Design the anchor for the thin plastic side covers of an outdoor robot. It sits on a 3 mm aluminium plate, at eight points a side, four along the top edge and four along the bottom.

From each point, with the plate's face as zero:

- The plate has two holes for M3 countersunk screws, 4 mm to either side along the edge.
- The cover's inner wall lies 8.2 mm toward the edge.
- An M3 screw comes through that wall square to the edge, 9 mm out from the plate. At the top edge a longer screw or stud also holds the lid.
- At some points the plate is cut away from 5.5 mm on the other side.

If someone lifts the 6.2 kg robot by its lid, each of the eight upper points takes about 8 N. Covers come off for belt changes, so the thread must last. 160 a year.

A screw through a thin plastic wall needs something solid right behind it, or it dishes the wall. So the block reaches 8.1 mm toward the edge and stops 0.1 mm short of the cover, which lands on it when the screw is tightened.

It is milled from 6061, because a metal thread outlasts one in plastic. The M3 cross thread runs through the whole 11.6 mm, so a lid stud can pass as deep as it needs. Turned round, the same block serves the bottom edge.

The outline is 14 x 11.6 mm and ends 3.5 mm below the point, 2 mm before the plate's cut-out. At 12.5 mm high it leaves 2 mm of metal beyond the cross thread. The two base threads are 6.5 mm deep. Their core holes pass beside the cross thread with 1.25 mm between. A 0.4 mm chamfer round the outer end leads the cover on.

CAD program (FreeCAD, mm):

```python
"""Cover block."""

import FreeCAD as App
import Part
from FreeCAD import Vector

BOX_W = 66
STUD_W = 78
INNER_T = 3
PLATE_W = BOX_W + INNER_T  # outboard face of the inner plate
BLOCK_L = 14
BLOCK_H = 12.5
BLOCK_BELOW = 3.5
BLOCK_SCREW_U = 4
BLOCK_TAP = 6.5
BLOCK_ABOVE = 8.1  # reaches the inside of the cover
LEAD = 0.4  # lead-in chamfers
TAP_RUN_OUT = 2  # core hole beyond a blind thread


def holes(places, diameter, z, depth):
    """Holes along z, from z upward."""
    return [Part.makeCylinder(diameter / 2, depth, Vector(x, y, z)) for x, y in places]


block = Part.makeBox(
    BLOCK_L, BLOCK_ABOVE + BLOCK_BELOW, BLOCK_H, Vector(-BLOCK_L / 2, -BLOCK_BELOW, 0)
)
block = block.makeFillet(1, [e for e in block.Edges if e.BoundBox.ZLength > BLOCK_H / 2])
block = block.makeChamfer(
    LEAD, [e for e in block.Edges if e.CenterOfMass.z > BLOCK_H - 0.01]
)
for diameter, depth in ((3, BLOCK_TAP), (2.5, BLOCK_TAP + TAP_RUN_OUT)):
    for hole in holes([(-BLOCK_SCREW_U, 0), (BLOCK_SCREW_U, 0)], diameter, 0, depth):
        block = block.cut(hole)
block = block.cut(
    Part.makeCylinder(
        3 / 2, 2 * BLOCK_L, Vector(0, -BLOCK_L, STUD_W - PLATE_W), Vector(0, 1, 0)
    )
)

result = block
Part.show(result)
```
